- Stops a robot joint's motor when power fails, by rising into the path of a toothed wheel.
- Datum: the face around the pin's guide hole, z = 0, up positive.
- Guide: 6 mm reamed blind hole in aluminium, 29 mm deep, 48 mm from the wheel's axis.
- Wheel: tooth tips at 46 mm from its axis, from z = 4.6 to 6.1.
- Below the pin: a spring, 5.4 mm outside and 10 mm long when the pin is up, giving at least 0.2 N.
- Above: a solenoid plunger of 2.5 g with a 3 mm round tip, not exactly in line. It pushes the pin down 3 mm to free the wheel.
- Works in any attitude, and must rise within hundredths of a second.
- Worst blow, after a fault at full speed: about 3 kN, an estimate.
- 12,000 a year.

The blow lands 5.35 mm above the guide and bends the 5.96 mm shank with about 0.8 GPa at the guide's mouth. That calls for a hard, tough steel: 42CrMo4, turned, hardened to 50 HRC and ground.

A head 8 mm across reaches 2 mm into the teeth's path. It is 3 mm high, from z = 4 to 7 when up, so it covers the wheel's whole thickness. Pushed down, its top lies 0.6 mm under the wheel. The head's flat top lets the plunger bear off centre. A 0.6 mm radius eases the corner under the head.

The shank is 23 mm long, so 19 mm stay in the guide when the pin is up, and its lower end leaves the spring its 10 mm. Pin and plunger together weigh under 9 g, less than half the spring's push, so it rises even upside down. In a blind hole it would act as a piston; a flat 0.2 mm deep along the shank lets the air through.

The part in build123d (millimetres):

```python
"""Large brake pin. Here z = 0 is the underside of its head, which stands 4 mm above the face around the guide hole when the pin is up."""

from build123d import *

UPPER_ARM_OFFSET = 137.8
SLIP = 0.02
NECK = 7.1


class WIDE:  # the five seams from foot to elbow
    r, peak = 57.6, 45.5


class LARGE:
    name, r, port_r, end, shoulder = "Large", 58, WIDE.r, -62.3, 60
    rim, blend = (11, 41, 62), (3, 20)  # the lid's seat at back, middle and port; blend at crotch and flank
    top, tilt, crown, edge, lid_wall, lid_play, bead = 70, 8, 500, 11, 2.3, 1.1, (2, 5.5)
    screw_r, screws, risers, lid_floor, lid_screw = 51.5, (45, 135, 225, 315), (12, 0, 0, 12), 4.4, 12
    # inside
    seam = shoulder + NECK - UPPER_ARM_OFFSET
    gear_r, gear_face, brim, gear_seat, bulkhead, wall_r = 55, -58, (-39, -36.5), -30, 4, 54
    bolt, bolts, bolt_r, bolt_length, bolt_thread = 4, 12, 51, 35, 8.2
    land_r, roller, spline_r, spline, nose = 42.5, 3.5, 32.5, (-53, -41), -69
    shaft_r, shaft_bore, bearing_r, bearing_width, bearings = 12.5, 9.5, 18.5, 7, (-62, -36)
    stator_r, stack, winding, rotor_r, rotor_bore, deck = 42.5, (-22, 3), 4, 26, 21, 6
    brake_r, star_r, pin_angle, snap = 15, 46, 180, (14.3, 1.5)  # DIN 471 30 x 1.5
    scallop_r, star_tooth, pin_d, pin_shank, pin_boss, pin_shelf, spring = 27, 6, 6, 23, 10, 2.5, (5.4, 0.35)
    washer, washer_load = (15.4, 20.6, 0.7), 520  # oiled, at a friction of 0.10, the brake holds 180 Nm on the joint
    lining, lining_r, hub_flat = 0.5, 21, 14  # a bronze lining on each side of the star wheel, driven by two flats
    track_r, track_bore, heads, tube_r, tube_bore = 24.5, 12.5, (205, 245), 8, 6.5
    track_nut, track_shim, hub_screws = 29, 35, (135, 225)
    posts, plate_r, window, pocket_floor = (75, 165, 195, 285), 54.4, (20, -10, 30), 26
    cover_r, grommet_r, bundle_r = 24, 6.5, 1.6
    sockets = {"port power": (36, 15), "shaft power": (36, 292), "port bus": (36, -12), "shaft bus": (36, 272), "motor": (36, 95),
               "motor encoder": (40, 238), "output encoder": (40, 254), "brake": (35, 162), "wrist power": (36, 331)}  # radius and angle on the drive board
    rated, peak, amps = 119, 150, 12  # the gear passes on 74 percent


PIN_HEAD = (8, 3)
PIN_ROOT = 0.6
PIN_VENT = 0.2  # a flat along the brake pin lets the air in and out of its blind guide


def profile(*points, rounds=None):
    """A half section through (radius, height) points; rounds gives a radius for a point."""
    with BuildSketch(Plane.XZ) as section:
        with BuildLine():
            Polyline(*points, close=True)
        make_face()
        for point, radius in (rounds or {}).items():
            fillet(section.vertices().sort_by_distance((*point, 0))[0], radius)
    return section.sketch


def brake_pin_section(j):
    r, (head, high) = j.pin_d / 2 - SLIP, PIN_HEAD
    return [(r - 0.2, -j.pin_shank), (r, 0.2 - j.pin_shank), (r, 0), (head / 2, 0), (head / 2, high - 0.2), (head / 2 - 0.2, high)]


j = LARGE

outside = brake_pin_section(j)
with BuildPart() as pin:
    revolve(profile((0, -j.pin_shank), *outside, (0, PIN_HEAD[1]), rounds={outside[2]: PIN_ROOT}))
    with Locations((outside[1][0] - PIN_VENT, 0, -PIN_ROOT)):
        Box(1, j.pin_d, j.pin_shank, align=(Align.MIN, Align.CENTER, Align.MAX), mode=Mode.SUBTRACT)

result = pin.part
```
